Each of a vehicle's four underwater thrusters has a motor can whose rear end needs a removable closure, 200 a year in all. The can is 46 mm outside; from its end face it is bored 42.5 mm to a depth of 7.5 mm, then threaded M42 × 1 to a depth of 16 mm. The motor's cable leaves on the axis through a fitting with an M10 × 1.5 thread 9 mm long and a hexagon 16 mm across flats; an O-ring in a groove under the hexagon seals it on the closure's outer face. The closure must hold out the sea at 150 m, 1.5 MPa, and its face must give a tool some grip when the can is serviced.

Everything here is round and coaxial, so the cap is turned from 6061-T6 and anodised.

A 5 mm flange of 46 mm diameter seats on the can's end. Behind it a 42.44 mm land carries one O-ring of 2 mm cord. The groove's 39.3 mm root leaves a gap of 1.6 mm in the 42.5 mm bore, a squeeze of 20%. A relief and 6 mm of M42 × 1 thread follow.

The sea pushes the cap home with 1.5 × π/4 × 42.5² = 2.1 kN. The flange takes this, so the thread only has to hold the cap in place at the surface.

The middle is 10 mm thick, enough for the fitting's 9 mm thread. Beyond that the spigot is hollowed to 34 mm, which leaves room for the cable. Two 3 mm blind holes, 35 mm apart, take a pin spanner.

The model, in CadQuery:

```python
"""Tail cap. Its outer face lies on z = 0, and z runs into the can, whose end face is at z = 5."""

import cadquery as cq

PORT_D = 10
CAP_LAND, CAP_RELIEF, CAP_L, CAP_CORD, CAP_GROOVE = 7, 2, 15, 2, (2, 4.7)
CAP_STEP, CAP_PLATE = 0.5, 10  # the seal bore is this much wider than the thread; the plate that takes the penetrator
SPANNER_HOLE, SPANNER_IN = (3, 3.5), 5.5  # two holes in each cap for a pin spanner, and their distance from its rim
CAN_D, CAN_Z, CAN_THREAD = 46, (5, 150), 42


def section(*points):
    """Half the section of a turned piece, as (diameter, z)."""
    return cq.Workplane("XZ").polyline([(d / 2, z) for d, z in points]).close()


def drill(d, depth):
    """A drill that enters at z = 0 and runs up z, with its point beyond the depth."""
    return section((0, 0), (d, 0), (d, depth), (0, depth + 0.3 * d)).revolve(360, (0, 0), (0, 1))


def cap_spigot(thread, z):
    """Outline of a screwed cap from its shoulder at z: O-ring land, relief and fine thread."""
    land, root, relief = thread + CAP_STEP - 0.06, thread + CAP_STEP - 1.6 * CAP_CORD, thread - 1.6
    lead = 0.7
    steps = [(land, 0), (land, CAP_GROOVE[0]), (root, CAP_GROOVE[0]), (root, CAP_GROOVE[1]), (land, CAP_GROOVE[1]), (land, CAP_LAND),
             (relief, CAP_LAND), (relief, CAP_LAND + CAP_RELIEF), (thread, CAP_LAND + CAP_RELIEF),
             (thread, CAP_L - lead), (thread - 2 * lead, CAP_L)]
    return [(d, z + h) for d, h in steps]


diameter = CAN_D
flange = CAN_Z[0]
thread = CAN_THREAD
edge = 2
shoulder_edge, mouth_edge = 0.3, 0.5

hollow = thread - 8
top = flange + CAP_L
cap = section(
    (PORT_D, 0),
    (diameter - 2 * edge, 0), (diameter, edge),
    (diameter, flange - shoulder_edge), (diameter - 2 * shoulder_edge, flange),
    *cap_spigot(thread, flange),
    (hollow + 2 * mouth_edge, top), (hollow, top - mouth_edge),
    (hollow, CAP_PLATE), (PORT_D, CAP_PLATE),
).revolve(360, (0, 0), (0, 1))

for side in (-1, 1):
    cap = cap.cut(drill(*SPANNER_HOLE).translate((0, side * (diameter / 2 - SPANNER_IN), 0)))

result = cap
```
